Guests reach into a delivery robot's bay through an opening in its round plastic liner. A curved door turns just outside. The gap between the two needs a lining, so that parcels don't catch and spills don't run down it.

Heights are from the liner's rim, radii from the common upright axis.

- Liner, outside: radius 202 mm at 0, falling evenly to 170 at 296 mm, where a 12 mm radius rounds it into the roof.
- Its opening: 268 wide and 272 mm high, corners of 72 mm radius, lower edge at 12 mm.
- The liner's rim flange is 3 mm thick and stands out all round at 0, to radius 208 mm.
- Door, inside: radius 218 mm at -77, 201 at 142 and 177 at 302 mm. It must never touch.
- Liquid on the lower edge must run into the bay.
- A 10 kg parcel may rest on the lower edge.
- Wiped daily with household cleaner; 200 a year.

The gap varies from about 9 mm at the top to 14 mm at mid-height, so the lining is a shallow collar of changing depth. At 200 a year I form it from 2 mm ABS over a plug and route the opening.

The collar has 3 degrees of draft, widening toward the bay. That frees it from the plug and also makes the sill fall inward. A low lip at the front holds liquid back. The front face stays 2 mm behind the door.

A flange follows the liner's outside and reaches 6.5 mm past its opening at the sides, top and bottom, for bonding. Its own corners are square, so there it reaches up to 39 mm. It ends 2.5 mm above the liner's rim flange. The clear opening is 258 × 262 mm.

For the parcel I take 100 N at the front of the sill, 11 mm out, on its 124 mm flat length. The program draws 2 mm throughout, but forming thins the sheet, so I count on 1.5 mm at the sill's root: 124 × 1.5² / 6 = 46.5 mm³, and 1,100 / 46.5 = 24 MPa. ABS yields at about 40, so the sill holds a parcel that is set down briefly, with a factor of 1.7. But a parcel may rest there for a whole trip, and under a lasting load ABS that is wiped with cleaner should stay below about 10 MPa. As drawn, the sill misses that need. An ABS strip 4 mm thick and 124 mm long must be bonded under it, upright on the liner's rim flange, with its front at radius 208. Only 4 mm of the sill then overhangs: 400 / 46.5 = 9 MPa. The first pieces must be gauged there for that 1.5 mm.

The part in CadQuery (millimetres):

```python
"""Bay jamb. z runs up the common axis, with the liner's rim at 538; the door is toward -y. DOOR_ARC gives the door's outside, 3 mm beyond its inside."""

import math
import cadquery as cq

WALL = 3
BOND = 0.15
DOOR_ARC = [(221, 461), (204, 680), (180, 840)]
RIM_Z = 538
ROOF_Z = 834
BAY_RS = (196, 202, 170)
BAY_EDGE = 12
BAY_MOUTH, BAY_SILL = (268, 272, 72), 550
JAMB_T, JAMB_FLANGE, JAMB_LIP, DOOR_GAP = 2, 6.5, 5, 2


def door_radius(z):
    arc = cq.Edge.makeThreePointArc(*[cq.Vector(r, h, 0) for r, h in DOOR_ARC])
    center = arc.arcCenter()
    return center.x + math.sqrt(arc.radius() ** 2 - (z - center.y) ** 2)


def door_form(inset):
    """All within inset under the door's barrel."""
    zs = (DOOR_ARC[0][1] - 12 - inset, DOOR_ARC[1][1], DOOR_ARC[2][1] + 12 + inset)
    arc = [(door_radius(z) - inset, z) for z in zs]
    return (
        cq.Workplane("YZ")
        .moveTo(*arc[0])
        .threePointArc(arc[1], arc[2])
        .lineTo(0, zs[2])
        .lineTo(0, zs[0])
        .close()
        .revolve(360, (0, 0, 0), (0, 1, 0))
    )


def bay_form(inset):
    """All within inset under the liner's outside, from its rim to its roof."""
    corner = (BAY_RS[2] - inset, ROOF_Z - inset)
    section = (
        cq.Sketch()
        .polygon([(0, RIM_Z), (BAY_RS[1] - inset, RIM_Z), corner, (0, corner[1]), (0, RIM_Z)])
        .vertices(cq.NearestToPointSelector((corner[0], corner[1], 0)))
        .fillet(BAY_EDGE - inset)
    )
    return cq.Workplane("YZ").placeSketch(section).revolve(360, (0, 0, 0), (0, 1, 0))


def bay_mouth(y=0.0, grow=0.0):
    width, high, radius = BAY_MOUTH
    outline = cq.Sketch().rect(width + 2 * grow, high + 2 * grow).vertices().fillet(radius + grow)
    return cq.Workplane("XZ", origin=(0, y, BAY_SILL + high / 2)).placeSketch(outline)


def jamb_form(inset):
    """The liner's wall with a drafted collar that rises from its mouth to just behind the door."""
    collar = (
        bay_mouth(-70, JAMB_T + 3.5 - inset)
        .extrude(160, taper=3)
        .intersect(door_form(WALL + DOOR_GAP + inset))
        .faces("<Y")
        .edges()
        .fillet(JAMB_T + 0.6 - inset)
    )
    bay = bay_form(inset - 2 * BOND - JAMB_T)
    liner = bay.val()
    # the seam where the collar leaves the liner
    return (
        collar.union(bay)
        .edges()
        .filter(lambda e: e.geomType() not in ("CIRCLE", "LINE") and e.distance(liner) < 0.01)
        .fillet(1.9 + inset)
    )


width, high, _ = BAY_MOUTH
result = (
    cq.Workplane("XZ", origin=(0, 0, BAY_SILL + high / 2))
    .rect(width + 2 * JAMB_FLANGE, high + 2 * JAMB_FLANGE)
    .extrude(250)
    .intersect(jamb_form(0))
    .cut(jamb_form(JAMB_T))
    .cut(bay_mouth(grow=-JAMB_LIP).extrude(250))
)
```
